This link anchors a robot thumb's drive to the thumb's root, so that the thumb curls when its nut moves.

From the anchor pin's axis, the nut's pin is 51.5 mm away and parallel. The anchor pin is 1.97 mm thick, the other 2 mm, and the link turns on both. Each end sits in a slot 2.1 mm wide. In the nut, the slot's floor is 2 mm from the pin's centre.

It pulls with 180 N at stall, and pushes with up to about 220 N when 30 N press on the thumb's nail. It lies greased under a cover with 10 mm of room across. Yearly need: 1,500.

Both pins are parallel and the slots are in line, so a straight flat bar is enough. I cut it from 2 mm stainless 304 sheet, which fits the 2.1 mm slots and needs no bending, plating or tool of its own. The holes are 2.00 mm at the anchor and 2.04 mm at the nut.

The eyes have a radius of 1.9 mm, to turn clear of the slot's floor at 2 mm. They are the weakest place: 180/(2 × 0.88 × 2) = 51 MPa.

Between them the bar is 3 mm wide. Pushing could buckle it flatwise: π² × 193,000 × 2/51.5² gives about 1,400 N, far above 220 N.

The model, in OpenSCAD:

```openscad
// Long thumb link.

$fn = 96;

RUN = 0.04;  // play of a pin in a reamed eye
SMALL_PIN = 2.0;
SMALL_EYE = 1.9;
THUMB_NUT_Z = 49.8;
THUMB_NUT_PINS = [2.8, -9.6];
CARRIER_PIN = [11.4, -1];
THUMB_LINK_T = 2;
THUMB_LINK_W = 3;
LONG_LINK = [CARRIER_PIN, [THUMB_NUT_PINS[0], THUMB_NUT_Z]];

// A limb's side outline, carried across the limb.
module slab(width) {
    rotate([90, 0, 90])
        linear_extrude(width, center = true)
            children();
}

module flat_link_outline(length, far_eye) {
    translate([-THUMB_LINK_W / 2, 0])
        square([THUMB_LINK_W, length]);
    circle(SMALL_EYE);
    translate([0, length])
        circle(far_eye);
}

module flat_link_holes(length, near, far) {
    circle(d = near);
    translate([0, length])
        circle(d = far);
}

LONG_LINK_EYES = [SMALL_PIN, SMALL_PIN + RUN];
length = norm(LONG_LINK[1] - LONG_LINK[0]);
far_eye = SMALL_EYE;
eyes = LONG_LINK_EYES;

slab(THUMB_LINK_T)
    difference() {
        flat_link_outline(length, far_eye);
        flat_link_holes(length, eyes[0], eyes[1]);
    }
```
